In the head of a disinfection tower a small camera looks out level through a hole in the wall. Hold it there, off the head's floor plate.

Datum: the floor plate's top, z = 0, and the camera's back face, x = 0, with x toward the view. The lens axis is at y = 0, z = 29. The camera body is 36 wide, 26 high and 6 deep, and weighs 18 g. It has two M2.5 threads in its back at y ±14.5, z = 29, and its cable leaves from the middle of the back. The floor plate has M3 nuts at x = -18, y ±11, and their screws are driven from above.

Circuit boards hang above z = 60, and 40 mm are free behind the camera. The air is dry and warm. One per tower, 500 a year.

With 18 g to carry, stiffness against knocks matters more than strength, and a simple angle is enough. I laser-cut it from 1.5 mm 5052 sheet and bend it once. In dry air it needs no coating.

The wall's front face is at x = 0, so the camera lies flat on it. The wall is 38 mm wide and 46 high, reaches a little past the camera, and stays 14 mm under the boards. Two 2.9 mm holes take the camera's screws from behind.

Between them a window of 20 x 22 mm lets the cable out. Its width leaves about 3 mm of metal on each side of the screw holes, both toward the window and toward the outer edge.

The foot runs 25 mm backward, away from the camera, with two 3.4 mm holes over the floor's nuts. There a screwdriver comes straight down behind the wall.

The model, in OpenSCAD:

```openscad
// Camera bracket.

$fn = 96;
eps = 0.01;

// clearance holes
CLEAR_2_5 = 2.9;
CLEAR_3 = 3.4;

COLUMN_TOP = 1864;
THIN = 1.5;
SENSOR_Z = 1896;
PLATE_T = 3;
PLATE_Z = COLUMN_TOP + PLATE_T;
POD_SCREWS = 29;
MOUNT_W = 38;
MOUNT_FOOT = 25;
MOUNT_WINDOW = [20, 22];
MOUNT_HOLES = [18, 22];
CAMERA_MOUNT_H = 46;

function arc(centre, r, from, to, steps = 24) =
    [for (i = [0:steps])
        let (a = from + (to - from) * i / steps)
        centre + r * [cos(a), sin(a)]];

// The section of an upright sheet with a foot, with an inside radius of one thickness.
module folded(height, foot, t) {
    bend = [-2 * t, 2 * t];
    polygon(concat(
        [[-foot, 0]],
        arc(bend, 2 * t, -90, 0),
        [[0, height], [-t, height]],
        arc(bend, t, 0, -90),
        [[-foot, t]]
    ));
}

// Two screw holes at that rise from the heel, and a window that lies lower by drop.
module mount_cutouts(rise, drop) {
    translate([0, rise - drop])
        offset(r = 2)
            square(MOUNT_WINDOW - [4, 4], center = true);
    for (side = [-1, 1])
        translate([side * POD_SCREWS / 2, rise])
            circle(d = CLEAR_2_5);
}

difference() {
    rotate([90, 0, 0])
        linear_extrude(MOUNT_W, center = true)
            folded(CAMERA_MOUNT_H, MOUNT_FOOT, THIN);

    translate([-THIN - eps, 0, 0])
        rotate([90, 0, 90])
            linear_extrude(THIN + 2 * eps)
                mount_cutouts(SENSOR_Z - PLATE_Z, 0);

    for (side = [-1, 1])
        translate([-MOUNT_HOLES[0], side * MOUNT_HOLES[1] / 2, -eps])
            cylinder(d = CLEAR_3, h = THIN + 2 * eps);
}
```
